The far end of a 500 mm ball screw under a moving table needs a steady. The screw turns at up to 3000 rpm; its other end takes all the thrust, so this end only carries about 4 N of screw weight and any whip, and must let the screw grow by some 0.2 mm as it warms. Its end journal runs in a 10 x 26 x 8 mm ball bearing. The steel base has a milled groove 60.06 mm wide, whose floor is 32 mm below the screw axis, with two M5 threads 23 mm to either side of the axis. The table's saddle passes over, 34 mm above the axis, and guide parts pass 32 mm to either side. Yearly need: 120.

Alignment matters more than strength here. The part is a plain 6061-T6 block, 16 mm thick, 60 mm wide and 52 mm high, milled in three set-ups. Its 60 mm width drops into the groove with 0.06 mm of play, so the groove puts the bearing on the axis.

A 26 mm seat is bored straight through, 32 mm above the base. It has no shoulder, and at 16 mm it is twice as long as the bearing, so the outer ring can slide as the screw warms.

The top stands 20 mm above the axis: 7 mm of metal over the bearing and 14 mm of air under the saddle. Two M5 screws go down beside the bore in 10 mm deep counterbores, with 7 mm of metal between their holes and the bearing seat.

CAD program (FreeCAD, mm):

```python
"""Tail support 16."""

import FreeCAD as App
import Part
from FreeCAD import Vector

CLEAR = {3: 3.4, 4: 4.5, 5: 5.5, 6: 6.6, 8: 9, 10: 11}  # ISO 273 medium
COUNTERBORE = {4: 7.5, 5: 9.5, 6: 11, 8: 14}

SCREW_H = 32
DRIVE_W = 60
TAIL_SCREW_Y = 23
TAIL_T = 16
TAIL_H = 52
TAIL_RING = 26


def counterbored(thread, sink, height, x, y):
    hole = Part.makeCylinder(CLEAR[thread] / 2, height, Vector(x, y, 0))
    head = Part.makeCylinder(COUNTERBORE[thread] / 2, sink, Vector(x, y, height - sink))
    return hole.fuse(head)


support = Part.makeBox(TAIL_T, DRIVE_W, TAIL_H, Vector(-TAIL_T / 2, -DRIVE_W / 2, 0))
support = support.cut(Part.makeCylinder(TAIL_RING / 2, TAIL_T, Vector(-TAIL_T / 2, 0, SCREW_H), Vector(1, 0, 0)))
for y in (-TAIL_SCREW_Y, TAIL_SCREW_Y):
    support = support.cut(counterbored(5, 10, TAIL_H, 0, y))

result = support.removeSplitter()
Part.show(result)
```
